A crank is made of two parallel plates that grip a bearing housing at their tip. Around the housing each plate is reduced to a narrow ring, and this part reinforces it from outside. One is needed on each plate: 480 a year.

- Plate tip: round, 62 across, with a central hole of 43.1.
- The housing's spigot, 43 across, comes through the plate and stands 6 proud of it.
- The housing has six M5 threads on a circle of 52, every 60°. From each side, alternate ones are used, with screws 16 long. Plate and housing flange are 5 and 6.5 thick.
- The link pulls with up to 2.0 kN, reversing, 80 from the middle of the housing.
- Nothing may stand out past the plate's outline, since other parts pass close by.
- The plate, not this part, centres the housing.

Beside the 43.1 hole the crank plate is only 9.4 mm wide, and it has to pass on 2.0 kN with a tilting moment of 160 N m. A second ring of the same thickness, clamped by the same screws, doubles that section. It is 5 mm S235.

The outside is 62, flush with the plate. The bore is 43.4, or 0.4 larger than the spigot, so the cap never competes with the plate for centring. With the cap in place, a 16 mm screw passes 10 mm of steel and has 6 mm of thread in the 6.5 mm flange, so it doesn't come out at the back. The spigot stands 1 mm proud of the cap.

All six holes of 5.5 are there, though each cap uses three. Three, 120° apart, are enough: the cap is round, and turned by 60° it fits the other side of the crank too. The other three only add drilling, 1440 holes a year, and should be left out before the caps are made. The holes leave only 1.5 mm to the bore and 2.3 mm to the outer edge, too little for clean laser cutting, so they are drilled.

CAD program (CadQuery, mm):

```python
"""Tip cap."""

import cadquery as cq

CLEAR = {3: 3.4, 4: 4.5, 5: 5.5, 6: 6.6, 8: 9, 12: 13.5}  # clearance holes, by thread
CRANK_T = 5
FLANGE_D = 62
SPIGOT_D = 43
SWIVEL_CIRCLE = 52
FRONT_SCREWS, REAR_SCREWS = (60, 180, 300), (0, 120, 240)
CAP_PLAY = 0.4

result = (
    cq.Workplane("XY")
    .circle(FLANGE_D / 2)
    .circle((SPIGOT_D + CAP_PLAY) / 2)
    .extrude(CRANK_T)
    .faces(">Z")
    .workplane(origin=(0, 0, CRANK_T))
    .polarArray(SWIVEL_CIRCLE / 2, 0, 360, len(FRONT_SCREWS + REAR_SCREWS))
    .hole(CLEAR[5])
)
```
